The controller of a 6,000 m rover sits in a titanium tube, 160 mm outside, whose ends have a 104 mm seat. The seat reaches 32 mm in, and its mouth is chamfered to 106 mm over the first 3 mm. Design the cap that closes either end; two are needed a year. Outside pressure is 610 bar. The tube's end face has four M6 threads on a 68 mm radius. Each cap takes up to six cable connectors with 7/16-20 UNF threads 25 mm long, whose plugs are 26 mm across and are tightened by hand. Their leads go on into the tube. On one of the two caps a relief valve with the same thread, 12 mm long, takes the place of one connector; it opens at 1 bar and can be vented by hand. A bracket for the circuit board is held on the inner face by two M5 screws, 12 mm either side of the centre. The cap has to come off again after a year in seawater.

The sea presses the cap home, so its screws only hold it in air. What counts is bending. The cap is 65 mm thick: a 35 mm flange and a 30 mm spigot. Plate bending gives 1.25 x 61 x (52/65)² = 49 MPa at the centre. The ports raise that locally; I estimate 210 MPa at their edges, under the 275 yield of grade 2 titanium, to be proved in a pressure test.

The six ports lie on a 36 mm radius, which keeps them out of the highly stressed centre and leaves 10 mm between plugs for fingers. Each is threaded 28 mm deep and drilled through for its lead.

The cap is turned. Two grooves in the spigot squeeze 3 mm O-rings by 20 per cent, the second as a reserve.

After a year it will stick. Two extra M6 threads in the flange let two of its own screws jack it out. Their 23 mm counterbores leave the screws enough travel. Vent the relief valve by hand before any screw is loosened: gas at 1 bar, which the valve still holds in, pushes on the cap with 850 N.

The model, in CadQuery:

```python
"""Control cap."""

import cadquery as cq

PITCH = {3: 0.5, 4: 0.7, 5: 0.8, 6: 1.0, 8: 1.25, 10: 1.5, 12: 1.75, 20: 2.5}
CLEAR = {3: 3.4, 4: 4.5, 5: 5.5, 6: 6.6, 8: 9, 10: 11, 12: 13.5}
PORT_THREAD, PORT_PITCH, PORT_LENGTH = 11.11, 1.27, 25  # 7/16-20 UNF of a micro circular bulkhead connector with the long shank
GROOVE_DEPTH = 2.4
GROOVE_WIDTH = 4

HULL_D = 160
HULL_SEAT = 104
CAP_T = 35
CAP_SPIGOT = 30
CAP_SCREW_R = 68
CAP_PORT_R = 36
CAP_R = HULL_SEAT / 2 - 0.04
CAP_PROFILE = [(0, -CAP_SPIGOT), (CAP_R - 1, -CAP_SPIGOT), (CAP_R, 1 - CAP_SPIGOT), (CAP_R, -1.5), (CAP_R + 0.8, 0), (HULL_D / 2, 0), (HULL_D / 2, CAP_T - 2), (HULL_D / 2 - 2, CAP_T), (0, CAP_T)]
CAP_GROOVES = [(HULL_SEAT / 2 - GROOVE_DEPTH, z, GROOVE_WIDTH) for z in (-23, -13)]
RACK_SCREWS_X = (-12, 12)
RACK_THREAD, RACK_DEPTH = 5, 9


def turn(profile):
    """Revolves a profile of (radius, z) about z."""
    return cq.Workplane("XZ").polyline(profile).close().revolve(360, (0, 0, 0), (0, 1, 0))


def core_of(d, pitch):
    """The tap drill of a thread."""
    return round((d - pitch) * 20) / 20


cap = turn(CAP_PROFILE)
for root, z, width in CAP_GROOVES:
    cap = cap.cut(turn([(root, z), (root + 5, z), (root + 5, z + width), (root, z + width)]))

result = (
    cap.faces(">Z")
    .workplane(origin=(0, 0, CAP_T))
    .polarArray(CAP_SCREW_R, 45, 360, 4)
    .hole(CLEAR[6])
    .polarArray(CAP_SCREW_R, 0, 360, 2)
    .cboreHole(6, 11, 23)  # two of the cap's own screws jack it right out
    .polarArray(CAP_PORT_R, 90, 360, 6)
    .cboreHole(core_of(PORT_THREAD, PORT_PITCH), PORT_THREAD, PORT_LENGTH + 3)
    .faces("<Z")
    .workplane(origin=(0, 0, -CAP_SPIGOT))
    .pushPoints([(x, 0) for x in RACK_SCREWS_X])
    .cboreHole(core_of(RACK_THREAD, PITCH[RACK_THREAD]), RACK_THREAD, RACK_DEPTH, depth=RACK_DEPTH + 4 * PITCH[RACK_THREAD])
)
```
